Beginners fly this mini quadcopter into walls, so each of its four rotors gets a guard that a child's hand can remove downward and refit; 800,000 a year. With the motor axis as z and the arm's seam at z 0, in mm, it may hold on a round pod 9.5 across between z -3 and -6.6 and 9.9 across above that, which has a rib 3.8 wide reaching 5.35 toward the arm and a window 2.3 wide from z -1.3 to 0 on the outer side. The arm, 6.8 wide, has its underside at z -3.4; the blades sweep a radius of 22.4 near z 14. Stay within a radius of 34, and aim to keep a 47.5 g aircraft's blades off a wall met at 0.5 m/s.

A clip that is pulled off daily and a rail that hits walls both need a plastic that flexes, so this is injection moulded polypropylene.

A closed ring grips the pod with 0.08 mm of interference, and it follows the rib, which stops it turning. It is cut lower under the arm. On the outer side a sprung tab, 4.2 mm wide, puts a barb in the window. The barb has 45° ramps, so it snaps in and pulls out, and a lip gives the finger a hold.

Two slotted struts, 50° either side of the arm's line, dip under the blades and rise outside them to a rail that covers the outer 174°. The rail reaches about 30 mm from the axis.

The struts pass 2.9 mm from the blade tips. At an estimated 1.7 N they touch, which absorbs 0.5 x 1.7 x 2.9 = 2.5 mJ, or 0.3 m/s. That misses the 0.5 m/s aim, a price paid for light struts.

The model, in CadQuery:

```python
"""Guard."""

import math
import cadquery as cq

WALL = 0.9
RIB_DRAFT = 0.6
FIT = 0.1  # gap between mouldings that lie side by side
ARM_W = 6.8
POD_R = 4.95
SEAT_R, SEAT_TOP, SEAT_BOTTOM = 4.75, -3, -6.6  # the guard's seat
DUCT_W = 3.8
DUCT_R = 5.35
RAIL = [(0, 28.7, 2.5), (12, 28.6, 2.5), (25, 28.4, 2.5), (37, 28.1, 2.4), (50, 27.9, 2.4), (60, 28.2, 2.1), (69, 28.6, 1.9), (78, 28.9, 1.7), (87, 29, 1.5)]  # angle, radius, width
RAIL_Z, RAIL_TILT, RAIL_H, RAIL_BALL = 18.7, 6, 1.8, 2.8
RAIL_MARKS = [(-50, 2), (0, 1.2), (50, 2)]  # ejector marks: angle and diameter
STRUT_ANGLE = 50
STRUT = [(5.2, -4.4, 5, 2.3), (8.5, -3.1, 4.9, 2.2), (12, -1.4, 4.6, 2.1), (15.6, 0.8, 4.3, 2.1), (19, 3.4, 4.1, 2), (22, 6.6, 3.8, 1.9), (24.4, 10.3, 3.4, 1.7), (26, 14.2, 2.8, 1.5),
         (26.6, 17.2, 2.7, 1.5), (27, 19.2, 3.4, 1.7), (27.7, 20.5, 5.4, 1.4)]  # radius, z, width, depth
STRUT_SLOTS = [((7.9, 1.3), (9.6, 1.25)), ((13.1, 1.15), (24.6, 0.6))]  # radius and half width at each end
COLLAR_R, COLLAR_GRIP, COLLAR_RELIEF = 5.9, 0.04, -4.1  # a closed ring, which dips under the arm
TAB_W, TAB_T, TAB_TOP, TAB_LIP, TAB_ROOT, TAB_SLIT = 4.2, 1.1, 0.9, 0.5, -4.4, 0.7
HOOK_W, HOOK_R, HOOK_SILL = 2, 4.6, -1.3  # the tab's barb and its window in the pod


def tan(angle):
    return math.tan(math.radians(angle))


def polar(radius, angle):
    return radius * math.cos(math.radians(angle)), radius * math.sin(math.radians(angle))


def rounded(width, height, radius):
    """A rectangle with rounded corners."""
    return cq.Sketch().rect(width, height).vertices().fillet(radius).reset()


def section(plane, width, height, radius):
    """The outline of a rounded rectangle on a plane."""
    return rounded(width, height, radius).faces().val().outerWire().moved(cq.Location(plane))


def egg(near, far):
    """Two circles on the x axis, (x, radius) each, joined by their tangents."""
    (a, r), (b, s) = near, far
    angle = math.degrees(math.acos((r - s) / (b - a)))
    p, q = cq.Vector(a, 0) + cq.Vector(*polar(r, angle)), cq.Vector(b, 0) + cq.Vector(*polar(s, angle))
    return (
        cq.Workplane("XY")
        .moveTo(p.x, p.y)
        .threePointArc((a - r, 0), (p.x, -p.y))
        .lineTo(q.x, -q.y)
        .threePointArc((b + s, 0), (q.x, q.y))
        .close()
    )


def duct_plan(grow=0.0):
    """The outline of the pod's rib, from the pod's axis; grow widens it."""
    length = DUCT_R + grow
    return rounded(length, DUCT_W + 2 * grow, 1.1 + grow).moved(cq.Location(cq.Vector(-length / 2, 0, 0)))


def rail_plane():
    return cq.Plane((0, 0, RAIL_Z), xDir=(1, 0, tan(RAIL_TILT)), normal=(-tan(RAIL_TILT), 0, 1))


def rail_point(angle, radius):
    x, y = polar(radius, angle)
    return cq.Vector(x, y, RAIL_Z + x * tan(RAIL_TILT))


def hook_way():
    """The groove in the collar through which the mould reaches the barb's underside"""
    return (
        cq.Workplane("XY", origin=(POD_R + 0.3 - 1, 0, SEAT_BOTTOM))
        .rect(2, HOOK_W + 0.3)
        .extrude(HOOK_SILL + POD_R - HOOK_R + 0.1 - SEAT_BOTTOM, taper=RIB_DRAFT)
    )


rows = [(-angle, radius, width) for angle, radius, width in RAIL[:0:-1]] + RAIL
sections = []
for angle, radius, width in rows:
    point = rail_point(angle, radius)
    outward = (point - rail_plane().origin).normalized()
    plane = cq.Plane(point, xDir=outward, normal=outward.cross(rail_plane().zDir))
    height = min(RAIL_H, width)
    sections.append(section(plane, width, height, height * 0.42))
rail = cq.Workplane(obj=cq.Solid.makeLoft(sections))

sections = []
for k, (radius, z, width, depth) in enumerate(STRUT):
    before, after = STRUT[max(k - 1, 0)], STRUT[min(k + 1, len(STRUT) - 1)]
    plane = cq.Plane((radius, 0, z), xDir=(0, 1, 0), normal=(after[0] - before[0], 0, after[1] - before[1]))
    sections.append(section(plane, width, depth, 0.45))
strut = cq.Workplane(obj=cq.Solid.makeLoft(sections))
for slot in STRUT_SLOTS:
    strut = strut.cut(egg(*slot).extrude(RAIL_Z, both=True))

collar = cq.Workplane("XY", origin=(0, 0, SEAT_BOTTOM))
guard = collar.circle(COLLAR_R).extrude(SEAT_TOP - SEAT_BOTTOM)
guard = guard.union(
    cq.Workplane("XY", origin=(0, 0, SEAT_BOTTOM)).placeSketch(duct_plan(WALL)).extrude(SEAT_TOP - SEAT_BOTTOM)
)
for angle in (-STRUT_ANGLE, STRUT_ANGLE):
    guard = guard.union(strut.rotate((0, 0, 0), (0, 0, 1), angle))

# frees the tab from the ring
guard = guard.cut(
    cq.Workplane("XY", origin=(0, 0, TAB_ROOT))
    .box(2 * COLLAR_R, TAB_W + 2 * TAB_SLIT, -TAB_ROOT, centered=(False, True, False))
)

# tab, with a lip for the finger
tab = (
    cq.Workplane("XZ", origin=(POD_R + FIT, 0, 0))
    .polyline([(0, SEAT_BOTTOM), (TAB_T - FIT, SEAT_BOTTOM), (TAB_T, HOOK_SILL), (TAB_T + TAB_LIP, TAB_TOP - 0.5), (TAB_T + TAB_LIP, TAB_TOP), (TAB_LIP, TAB_TOP), (0, 0)])
    .close()
    .extrude(TAB_W / 2, both=True)
)
guard = guard.union(tab).union(rail)
for angle, radius, _ in (rows[0], rows[-1]):
    guard = guard.union(cq.Workplane("XY").sphere(RAIL_BALL / 2).translate(rail_point(angle, radius)))

for angle, size in RAIL_MARKS:
    radius = next(r for a, r, _ in RAIL if a == abs(angle))
    mark = (
        cq.Workplane(cq.Plane(rail_point(angle, radius - size / 8), normal=rail_plane().zDir))
        .workplane(offset=RAIL_H / 2 - 0.2)
        .circle(size / 2)
        .extrude(1, taper=-20)
    )
    guard = guard.cut(mark)

bore = cq.Workplane("XY", origin=(0, 0, SEAT_BOTTOM - 1))
bore_h = SEAT_TOP - SEAT_BOTTOM + 2
seat = bore.circle(SEAT_R - COLLAR_GRIP).extrude(bore_h)
seat = seat.union(
    cq.Workplane("XY", origin=(0, 0, SEAT_BOTTOM - 1)).placeSketch(duct_plan()).extrude(bore_h)
)
guard = guard.cut(seat)
guard = guard.cut(
    cq.Workplane("XY", origin=(-2 - COLLAR_R, 0, COLLAR_RELIEF))
    .box(COLLAR_R, ARM_W + FIT, 2, centered=(False, True, False))
)
guard = guard.cut(hook_way())

# barb with 45 degree ramps
barb = (
    cq.Workplane("XZ", origin=(HOOK_R, 0, HOOK_SILL + POD_R - HOOK_R))
    .polyline([(0, 0), (0.8, -0.8), (0.8, 1.1), (0, 0.3)])
    .close()
    .extrude(HOOK_W / 2, both=True)
)
guard = guard.union(barb)

result = guard
```
